Four pins join the steel cross of an exoskeleton's ankle to its two yokes. They carry the wearer and machine, and the pull of two push rods, while the ankle swings slowly through up to 76° in pitch and 45° in roll.

Measured from the cross's centre, in mm:
- The cross has a 16 bore that opens at 25.4 and ends in a flat floor at 10, with an M4 thread in the floor.
- The yoke's ear runs from 26 to 38. Its bronze bush, 16.07 in the bore, bears from 26.2 outward.
- The pin goes in from outside, through the bush, and must not creep out.
- Nothing may stand out beyond 38.
- Radial load on each pin: 4.6 kN.
- 40 are needed a year.

The pin is a press fit at one end and a journal at the other, and it has to pass through the bush on its way in. So it has one diameter all along: 16.04 mm, tight by 0.04 in the cross and free by 0.03 in the bush. I turn it from 42CrMo4, then harden and grind it, since bronze runs on it.

It is 28 mm long, from the cross's floor to the ear's outer face, with 15.4 mm held in the cross. A 4.5 mm bore takes an M4 screw into the floor. The screw's head lies countersunk in the pin's own end, so nothing stands out and the pin can't creep.

Bending is worst where the pin leaves the cross, about 6.7 mm from the middle of the bush: 4,600 x 6.7 / 400 = 77 MPa, small for this steel.

The model, in FreeCAD:

```python
"""Ankle trunnion. z runs outward from the floor of the cross's bore, which lies 10 from the cross's centre."""

import FreeCAD as App
import Part
from FreeCAD import Vector

CLEARANCE = {3: 3.4, 4: 4.5, 5: 5.5, 6: 6.6, 8: 9}      # ISO 273, medium
SUNK_HEAD = 2.24                                # ISO 10642: head over thread diameter
UPPER_YOKE = {"span": 76}
MAIN_TRUNNION = {"bore": 16, "press": 0.04, "floor": 10, "end": UPPER_YOKE["span"] / 2, "screw": 4}      # floor and end: from the middle of the cross


def section(*corners):
    """Half section of a round piece from (diameter, z) or, with a chamfer, (diameter, z, chamfer)."""
    points = [Vector(c[0] / 2, 0, c[1]) for c in corners]
    rim = []
    for k, (point, corner) in enumerate(zip(points, corners)):
        near = (points[k - 1], points[(k + 1) % len(points)])
        rim += [point + (n - point).normalize() * corner[2] for n in near] if len(corner) > 2 else [point]
    return Part.Face(Part.makePolygon(rim + [rim[0]]))


def trunnion_section(trunnion):
    outside = trunnion["bore"] + trunnion["press"]
    length = trunnion["end"] - trunnion["floor"]
    bore = CLEARANCE[trunnion["screw"]]
    head = SUNK_HEAD * trunnion["screw"]
    mouth = [(head, length), (bore, length - (head - bore) / 2)]
    return [(bore, 0), (outside, 0, 0.3), (outside, length, 0.3), *mouth]


trunnion = MAIN_TRUNNION

pin = section(*trunnion_section(trunnion)).revolve(Vector(0, 0, 0), Vector(0, 0, 1), 360)

result = pin
Part.show(result)
```
